- The rear half of a small humanoid's sole. The robot stops on one foot in mid-step, so the heel may carry all 17 N at any edge.
- Datum: floor point under the ankle; x outward, y backward, z up.
- Support is wanted to at least 40 mm outward, 25 mm inward and 45 mm back. The other foot stands 68 mm away and mustn't be touched.
- Above: foot plate, underside at z = 5.5, on 3 mm spacers. M2 x 6 screws come down through its 1 mm sheet at x ±16, y 28.5 and 36.5.
- Below: a glued rubber pad, 0.5 mm, on the floor.
- A separate toe piece carries the front.
- Dry laboratory floor; ten a year, for left and right feet.

A flat plate is enough here: 2 mm 5052-H32, cut by laser with no fold. The stack fixes the thickness, since 0.5 mm of pad and 3 mm of spacer leave 2 mm under the foot plate. It also gives the M2 screws one diameter of thread, and they end flush with the underside.

The plate runs from 30 mm inward to 45 mm outward, and from y = 25 to 52. Two feet then keep 8 mm between them. The worst load is 17 N at the outer edge, 29 mm beyond the screws: 493 N mm on a section of (27 - 4) x 2² / 6 = 15.3 mm³, or 32 MPa. The sheet yields at about 160.

Rear corners have a 10 mm radius, front ones 2 mm. Both faces are alike, so the same plate turned over fits the other foot.

The model, in CadQuery:

```python
"""Heel plate."""

import cadquery as cq

TAPPED = 2.0
PAD_T, SOLE_T, SOLE_R = 0.5, 2, 10
SOLE_IN, SOLE_OUT = -30, 45
HEEL = (25, 52)
HEEL_SCREWS = [(x, y) for x in (-16, 16) for y in (28.5, 36.5)]

ends = HEEL
radii = (2, SOLE_R)
screws = HEEL_SCREWS
z = PAD_T
t = SOLE_T
d = TAPPED

plate = (
    cq.Workplane("XY", origin=(0, 0, z))
    .moveTo(SOLE_IN, ends[0])
    .lineTo(SOLE_OUT, ends[0])
    .lineTo(SOLE_OUT, ends[1])
    .lineTo(SOLE_IN, ends[1])
    .close()
    .extrude(t)
    .edges("|Z and <Y")
    .fillet(radii[0])
    .edges("|Z and >Y")
    .edges("<X or >X")
    .fillet(radii[1])
)

holes = cq.Workplane("XY", origin=(0, 0, z)).pushPoints(screws).circle(d / 2).extrude(t)

result = plate.cut(holes)
```
